- Job: end the inward travel of 13 steel film frames in a rack and centre them. One sits on each side wall.
- Datum: front edge of the wall, its foot, and the rack's mid-plane. The wall's inner face is 132.5 mm from the mid-plane.
- Frames are 296 mm round and 276 mm across their side flats, which run in slots along the walls, 4.5 mm high, 6.5 mm deep and 10 mm apart. Seated, their centre must lie about 140 mm behind the front edge, on the mid-plane.
- Frames occupy heights from 32 to 153.2 mm.
- The wall has two 2.9 mm holes, 220 mm behind the front edge, at heights 34.25 and 154.25 mm. M2.5 screws from outside stand 3.6 mm out of the inner face.
- Cover sheets limit the height to between 13 and 166.5 mm.
- If the rack is tipped on its back, 28 N of frames rests on the two stops together.
- Wet washing; 1,200 a year.

One strip can serve all thirteen frames, so a 140 mm length of 13 × 5 mm flat bar in 6061-T6 is enough. It spans heights from about 24 to 164 mm, past the frames at both ends and clear of the covers.

A square edge would meet the round rim on a sharp corner. Where the rim passes the strip, its tangent lies 30° from the direction of travel, so I bevel the edge to that angle, 1.5 mm along the face. Two facing bevels also push a frame to the middle.

Tipped back, each bevel takes 28 N, because only half of its force acts along the travel. Two M2.5 screws hold that easily. The threads run through the 5 mm thickness and use the screws' full 3.6 mm.

Both long edges are bevelled, so the same part fits left or right and either way up. It is sawn, bevelled and tapped, then tumbled and anodised.

The part in FreeCAD (millimetres):

```python
"""Rear stop, lying flat with its centre at the origin.

x runs along the strip, which stands upright in the rack; +z is the bevelled face, towards the rack's mid-plane.
SLOT_Z and STOP_Z are heights above the wall's foot. STOP_Y counts from the middle of the wall's depth,
139 mm behind its front edge.
"""

import math

import FreeCAD as App
import Part
from FreeCAD import Vector

SLOTS, PITCH, FIRST_SEAT, SLOT_W = 13, 10, 32, 4.5
SLOT_Z = [FIRST_SEAT + SLOT_W / 2 + i * PITCH for i in range(SLOTS)]
STOP_T, STOP_W, STOP_L, STOP_Y = 5, 13, 140, 81
RIM_BEVEL, RIM_ANGLE = 1.5, 30  # lies along the rim of a seated frame
RIM_DROP = RIM_BEVEL * math.tan(math.radians(RIM_ANGLE))
STOP_SCREW = 2.5
STOP_HOLES = [(STOP_Y, SLOT_Z[0]), (STOP_Y, SLOT_Z[-1])]
STOP_Z = SLOT_Z[SLOTS // 2]

x, y, z = -STOP_L / 2, STOP_W / 2, STOP_T / 2
profile = Part.makePolygon([
    Vector(x, -y, -z),
    Vector(x, y, -z),
    Vector(x, y, z - RIM_DROP),
    Vector(x, y - RIM_BEVEL, z),
    Vector(x, -y + RIM_BEVEL, z),
    Vector(x, -y, z - RIM_DROP),
    Vector(x, -y, -z),
])
stop = Part.Face(profile).extrude(Vector(STOP_L, 0, 0))

holes = [
    Part.makeCylinder(STOP_SCREW / 2, STOP_T + 2, Vector(hole_z - STOP_Z, 0, -STOP_T / 2 - 1))
    for _, hole_z in STOP_HOLES
]
stop = stop.cut(holes)

result = stop
Part.show(result)
```
